- Shows a robot's type, serial number, year, mass, payload and supply for as long as the machine lives.
- Seat: a flat, as cast, on the iron base, 104 mm wide and about 88 mm high, leaning back 12°; take its centre as datum.
- Must be readable by someone standing beside the base, and must stay on when oil loosens adhesives.
- No load except wiping and the odd knock.
- Oil mist, dust and cleaning agents.
- 200 a year, each with its own data.

Each plate carries different data, so a stamped or cast plate has no advantage. It is cut from 0.91 mm aluminium 5052 sheet and anodised: it doesn't rust, and the layer can hold lasting print.

At 86 × 74 mm it uses most of the flat, yet leaves 9 mm at each side and about 7 mm above and below, so that it doesn't ride up on the rounded edges of the casting. The corners have a 3 mm radius and don't catch a cleaning cloth.

Glue alone is ruled out by the oil. Four 3.4 mm holes for M3 screws stand on 76 × 64 mm, 5 mm in from the edges, which keeps the whole middle free for text. Such thin sheet lies flat when it is held at its corners.

CAD program (build123d, mm):

```python
"""Rating plate."""

import math
from typing import NamedTuple
from build123d import *

HERE = Location()
PITCH = {3: 0.5, 4: 0.7, 5: 0.8, 6: 1, 8: 1.25, 10: 1.5, 12: 1.75, 16: 2, 20: 2.5}
TAP_DRILL = {3: 2.5, 4: 3.3, 5: 4.2, 6: 5, 8: 6.8, 10: 8.5, 12: 10.2, 16: 14, 20: 17.5}
CLEARANCE = {3: 3.4, 4: 4.5, 5: 5.5, 6: 6.6, 8: 9, 10: 11, 12: 13.5, 16: 17.5}  # ISO 273, medium
COUNTERBORE = {4: 8, 5: 10, 6: 11, 8: 15, 10: 18, 12: 20, 16: 26}
WASHERS = {8: (16, 1.6), 10: (20, 2)}  # ISO 10673: hardened, and captive on the screws that bear on cast aluminium


def corners(width, height, x=0, y=0):
    return [(x + a * width / 2, y + b * height / 2) for a, b in ((1, 1), (-1, 1), (-1, -1), (1, -1))]


class Holes(NamedTuple):
    """Like holes that go into a face, against its z. With a pitch they are tapped to depth, and drilled further."""
    face: Location
    points: list
    d: float
    depth: float
    pitch: float = 0
    drilled: float = 0

    def on(self, frame):
        return self._replace(face=frame * self.face)

    @property
    def core(self):
        return TAP_DRILL[self.d] if PITCH.get(self.d) == self.pitch else self.d - self.pitch

    @property
    def mouths(self):
        return [self.face * Pos(x, y) for x, y in self.points]


class Bolts(NamedTuple):
    """Screws through a joint face, whose z points to their heads; the heads bear at grip above it."""
    face: Location
    points: list
    size: int
    length: int
    grip: float
    washer: bool = False

    def on(self, frame):
        return self._replace(face=frame * self.face)

    @property
    def seats(self):
        return [self.face * Pos(x, y, self.grip) for x, y in self.points]

    @property
    def shank(self):
        return self.length - (WASHERS[self.size][1] if self.washer else 0)

    @property
    def tapped(self):
        depth = math.ceil(self.shank - self.grip + 1.5 * PITCH[self.size])
        return Holes(self.face, self.points, self.size, depth, PITCH[self.size], math.ceil(depth + 2 * PITCH[self.size]))

    def tapped_through(self, wall):
        return Holes(self.face, self.points, self.size, wall + 2 * PITCH[self.size], PITCH[self.size], wall + 4 * PITCH[self.size])

    @property
    def clear(self):
        return Holes(self.face * Pos(0, 0, self.grip), self.points, CLEARANCE[self.size], self.grip + 0.5)

    def sunk(self, depth):
        return Holes(self.face * Pos(0, 0, self.grip + depth), self.points, WASHERS[self.size][0] + 2 if self.washer else COUNTERBORE[self.size], depth)


RATING_PLATE, RATING_THICK, RATING_BEARING, RATING_LEAN = (86, 74), 0.91, -48, 12
RATING_FACE = Rot(0, 0, RATING_BEARING) * Pos(291, 0, 88) * Rot(0, -RATING_LEAN, 0) * Rot(90, 90, 0)
RATING_BOLTS = Bolts(RATING_FACE, corners(76, 64), 3, 6, RATING_THICK)


def outline(points, plane=Plane.XY):
    """A sketch through (u, v) corners; a third number is that corner's radius."""
    with BuildSketch(plane) as sketch:
        Polygon(*[point[:2] for point in points], align=None)
        for u, v, radius in (point for point in points if len(point) == 3):
            fillet(sketch.vertices().sort_by_distance((u, v))[0], radius)
    return sketch.sketch


def oblong(width, height, radius, x=0, y=0):
    return [(u, v, radius) for u, v in corners(width, height, x, y)]


def pad(points, z0, z1, frame=HERE, taper=0, mode=Mode.ADD):
    """Extrudes an outline from z0 to z1 of the frame; with a taper it narrows on the way."""
    way = Axis(frame).direction * (1 if z1 > z0 else -1)
    extrude(frame * Pos(0, 0, z0) * (outline(points) if z1 > z0 else Rot(180, 0, 0) * outline([(p[0], -p[1], *p[2:]) for p in points])), abs(z1 - z0), way, taper=taper, mode=mode)


def rod(d, z0, z1, *frames, mode=Mode.ADD):
    with Locations(*[frame * Pos(0, 0, (z0 + z1) / 2) for frame in frames or [HERE]]):
        Cylinder(d / 2, abs(z1 - z0), mode=mode)


def bore(d, z0, z1, *frames):
    rod(d, z0, z1, *frames, mode=Mode.SUBTRACT)


def plate(points, thick, *holes):
    """A flat piece; each further argument is a diameter and its places."""
    pad(points, 0, thick) if points else None
    for d, places in holes:
        bore(d, -1, thick + 1, *(Pos(x, y) for x, y in places))


def screw_holes(bolts):
    return CLEARANCE[bolts.size], bolts.points


with BuildPart() as label:
    plate(oblong(*RATING_PLATE, 3), RATING_THICK, screw_holes(RATING_BOLTS))

result = label.part
```
